- Seals the joint between a gearbox's iron housing and its rear cover against mineral oil at up to 0.2 bar.
- Datum: output axis; (x, y) sideways and up.
- Outer edge of both faces: the hull of a 91 mm radius at (0, 0) and a 98 mm radius at (0, −46).
- Inner edge of the housing face: the hull of radii 78 at (0, 0), 83 at (0, −41) and 62.5 at (0, −66). Round bosses of 9 mm radius reach inward at the screws.
- M8 screws at (±58, 58), (±88, −35), (±57, −114); 6 mm dowels at (0, 84.5), (0, −136).
- Taper bearings across this joint are shimmed to 0.1 mm of play before the joint settles. Settling may use up that play but must not preload them.
- 3,000 a year.

Settling decides the thickness. Oil-proof jointing card takes a set of roughly 8 to 25% under the screws. At 0.4 mm thick it loses 0.03 to 0.1 mm, which the bearings' 0.1 mm of play just covers. At 0.8 mm it could lose 0.2 mm and preload them.

The sheet is die-cut. Its outside follows the joint faces, and its opening follows the housing wall and the six screw bosses, so no loose edge hangs in the oil. Corners where the bosses meet the wall line are rounded to 3 mm.

Screw holes are 9 mm and dowel holes 6.6 mm, so the gasket drops over both without locating anything. The narrowest land is 3.2 mm, on each side of the upper dowel.

CAD program (OpenSCAD, mm):

```openscad
// Cover gasket.

$fn = 96;

CENTRES = 66;
CLEARANCE_6 = 6.6;
CLEARANCE_8 = 9;
RIM_LOBES = [[0, 91], [-46, 98]];  // [y, radius]
LOBES = [[0, 84], [-41, 89], [-CENTRES, 68.5]];
BLEND = 3;
WALL = 6;
LUG_R = 9;
COVER_SCREWS = [for (p = [[58, 58], [88, -35], [57, -114]], side = [1, -1]) [side * p[0], p[1]]];
COVER_DOWELS = [[0, 84.5], [0, -136]];
GASKET_T = 0.4;

// The hull of circles that stand one under the other, grown by out.
module egg(out, lobes = LOBES) {
    hull()
        for (lobe = lobes)
            translate([0, lobe[0]])
                circle(r = lobe[1] + out, $fn = 360);
}

// The inside of the wall, less the screw lugs, with its corners blended.
module opening() {
    offset(r = BLEND)
        offset(delta = -BLEND)
            difference() {
                egg(-WALL);
                for (p = COVER_SCREWS)
                    translate(p)
                        circle(r = LUG_R);
            }
}

module gasket() {
    linear_extrude(height = GASKET_T)
        difference() {
            egg(0, RIM_LOBES);
            opening();
            for (p = COVER_SCREWS)
                translate(p)
                    circle(d = CLEARANCE_8);
            for (p = COVER_DOWELS)
                translate(p)
                    circle(d = CLEARANCE_6);
        }
}

gasket();
```
